Spent cleaner leaves a parts washer through a plug in the tank's floor. Design the threaded port for that plug.

- The floor is 0.9 mm mild steel with an 18 mm hole. Measure from its underside.
- Nothing may stand above the floor inside, or fluid stays behind.
- The plug is a DIN 910 G1/4 A, with 12 mm of thread under an 18 mm collar. It seals on a 13 x 1.5 mm O-ring and is screwed in from below.
- The plug's end must not rise above the floor either.
- The joint to the floor must be leak-tight, with 80 mm of hand-made seam at most.
- The plug is opened with a spanner at every change of fluid. The fluid is 0.26 m deep at most.
- Yearly need: 20,000.

A round part with a thread and a sealing face is a turning job: S235 bar, tapped and parted off in one chucking. S235 is chosen over free-cutting steel because the boss is welded.

The body is 22 mm in diameter, so the seam round it is 69 mm, inside the 80 mm allowed. A 17.8 mm spigot centres it in the 18 mm hole and is 0.91 mm high, flush with the floor inside.

The body is 13 mm long. With the spigot that makes 13.9 mm, so the plug's 12 mm of thread ends about 2 mm below the inner floor.

At the lower face a recess of 16.8 mm, 1.2 mm deep, holds the O-ring. The plug's collar closes on the metal round it, so the 1.5 mm cord is squeezed by 20 per cent however hard the plug is tightened.

The part in build123d (millimetres):

```python
"""Drain boss."""

from build123d import *

G20 = 0.91
G14 = 13.16
SEAL_D, SEAL_H = 16.8, 1.2  # recess for a 13 x 1.5 O-ring
DRAIN_HOLE = 18
BOSS_D = 22
BOSS_H = 13
UP, DOWN = (Align.CENTER, Align.CENTER, Align.MIN), (Align.CENTER, Align.CENTER, Align.MAX)


def pierce(places, d, depth=8):
    with Locations(*places):
        Cylinder(d / 2, depth, mode=Mode.SUBTRACT)


with BuildPart() as p:
    Cylinder(BOSS_D / 2, BOSS_H, align=DOWN)
    Cylinder(DRAIN_HOLE / 2 - 0.1, G20, align=UP)
    Hole(G14 / 2)  # G1/4 port
    pierce([Pos(0, 0, -BOSS_H)], SEAL_D, 2 * SEAL_H)

result = p.part
```
